The moving end of a cable chain has to hang from the carriage's drive plate on our measuring machine. Take the plate's underside as zero height.

The plate offers two M4 threads, 24 mm apart across the travel. The chain's end piece has two M4 threads with the same spacing; its top face lies 157 mm below the plate, and its holes are 40 mm to the right of the plate's. That end piece is 36 mm long, centred on its holes, and 56 wide. The cables leave it to the left, below its top face, and must have a free way out.

The carriage runs at 500 mm/s. Chain and cables pull with up to 10 N along the travel, 175 mm below the plate. One per machine, 200 a year, in a clean room.

Two parallel faces, offset in height and sideways, make a Z, and a Z is one strip with two bends. It is cut by laser from 3 mm 5052-H32, which bends without cracking at 3 mm inside radius, then anodised.

The strip is 40 wide, so the 24 mm hole pairs sit well inside it. The top flange points left and the foot right, which takes up the 40 mm offset. The upright stands 4 mm clear of the chain's end piece and stops at that piece's top face, so the cables pass out beneath it.

The pull acts 173 mm below the top flange's middle, which is weakest across its two screw holes: 10 × 173 / 46 mm³ = 38 MPa. The foot sways about 3 mm, which a chain doesn't mind. Holes of 4.5 mm take the M4 screws.

The model, in CadQuery:

```python
"""X chain hanger. The drive plate's underside, zero height in the brief, lies at z = 186 here; x points right along the travel."""

import cadquery as cq

BOTH = (-1, 1)
TRAY_T = 2
CHAIN_H = 18
CHAIN_R = 40
CHAIN_END_T = 9
X_PLATE_Z = 186
HANGER_T, HANGER_W = 3, 40
X_TRAY_FLOOR = -80
X_HANGER_X = -38
CLEARANCE = {3: 3.4, 4: 4.5, 5: 5.5, 6: 6.6, 8: 9, 10: 11}

CHAIN_RISE = 2 * CHAIN_R + CHAIN_H
X_CHAIN_TOP = X_TRAY_FLOOR + TRAY_T + CHAIN_RISE
X_CHAIN_END = X_HANGER_X + 22
BEND_INNER = 3
BEND_OUTER = BEND_INNER + HANGER_T

left = X_HANGER_X - 28
right = X_CHAIN_END + 12
foot_z = X_CHAIN_TOP + CHAIN_END_T  # underside of the foot
bend_x = X_HANGER_X - BEND_OUTER  # where the top bend starts
top_bend_z = X_PLATE_Z - BEND_OUTER
foot_bend_z = foot_z + BEND_OUTER

X_HANGER_TOP_HOLES = [(X_HANGER_X - 18, e * 12) for e in BOTH]
X_HANGER_FOOT_HOLES = [(X_CHAIN_END, e * 12) for e in BOTH]

result = (
    cq.Workplane("XZ")
    .moveTo(left, X_PLATE_Z)
    .lineTo(bend_x, X_PLATE_Z)
    .tangentArcPoint((BEND_OUTER, -BEND_OUTER))
    .lineTo(X_HANGER_X, foot_bend_z)
    .tangentArcPoint((BEND_INNER, -BEND_INNER))
    .lineTo(right, foot_z + HANGER_T)
    .lineTo(right, foot_z)
    .lineTo(X_HANGER_X + BEND_INNER, foot_z)
    .tangentArcPoint((-BEND_OUTER, BEND_OUTER))
    .lineTo(X_HANGER_X - HANGER_T, top_bend_z)
    .tangentArcPoint((-BEND_INNER, BEND_INNER))
    .lineTo(left, X_PLATE_Z - HANGER_T)
    .close()
    .extrude(HANGER_W / 2, both=True)
    .faces(">Z")
    .workplane(origin=(0, 0, X_PLATE_Z))
    .pushPoints(X_HANGER_TOP_HOLES + X_HANGER_FOOT_HOLES)
    .hole(CLEARANCE[4])
)
```
